- A skirt under each side edge of a workboat's stern platform. It deepens the edge, so that quay timbers and debris strike it and not the gunwale's lower corner.
- Mates with the gunwale's flat underside, which is level for 860 mm from the stern corner and then curves upward on a 450 mm radius. It sits flush with the gunwale's outer face.
- A hull side plate stands 17 mm inboard of that outer face.
- It should cover the whole level stretch and leave no blunt end facing forward.
- Knocks of 1 kN on its lower edge, spread over 100 mm.
- Salt water, painted with the hull.
- One piece should serve port and starboard; 50 a year.

Flat bar does this job as it comes, so the part is sawn from 10 x 25 stock in 6063-T6, the usual extruded grade, which welds to the gunwale. A depth of 26 is no stock width, and would have to be ripped from wider bar for the sake of 1 mm. Ten thick clears the side plate, 17 behind the outer face, by 7.

A 1 kN knock at the lower edge bends the bar about its weld: 1,000 x 25 / (100 x 10² / 6) = 15 MPa, which even the softened zone beside the weld bears easily.

The forward end is cut at 60° from square, and slopes down and aft. The top edge is 888 long, so it covers the 860 of level underside and ends where the gunwale has risen by less than 1. The lower edge is 844. With the cut sloping the other way, the lower edge would run 43 past the top one, to a free point that faces forward about 30 below the gunwale, and lines and driftwood would catch in the notch above it. The aft end is square. Because the section is symmetrical from side to side, the same bar fits both edges.

The part in CadQuery (millimetres):

```python
"""Platform skirt. Its forward end runs out to a point where the gunwale rises.

X runs forward and Z up from the middle of the bar. The gunwale's underside is at Z = 12.5, and its stern corner at X = -428.
"""

import math
import cadquery as cq

SKIRT, SKIRT_SLANT = (10, 25, 866), 60  # stock flat bar, and its length at mid-depth

aft, fore = -SKIRT[2] / 2, SKIRT[2] / 2
low, high = -SKIRT[1] / 2, SKIRT[1] / 2
slant = math.tan(math.radians(SKIRT_SLANT))

# The top edge is the longer, so that nothing catches under the gunwale
bar = (
    cq.Workplane("XZ")
    .polyline([(fore + low * slant, low), (aft, low), (aft, high), (fore + high * slant, high)])
    .close()
    .extrude(SKIRT[0] / 2, both=True)
)

result = bar
```
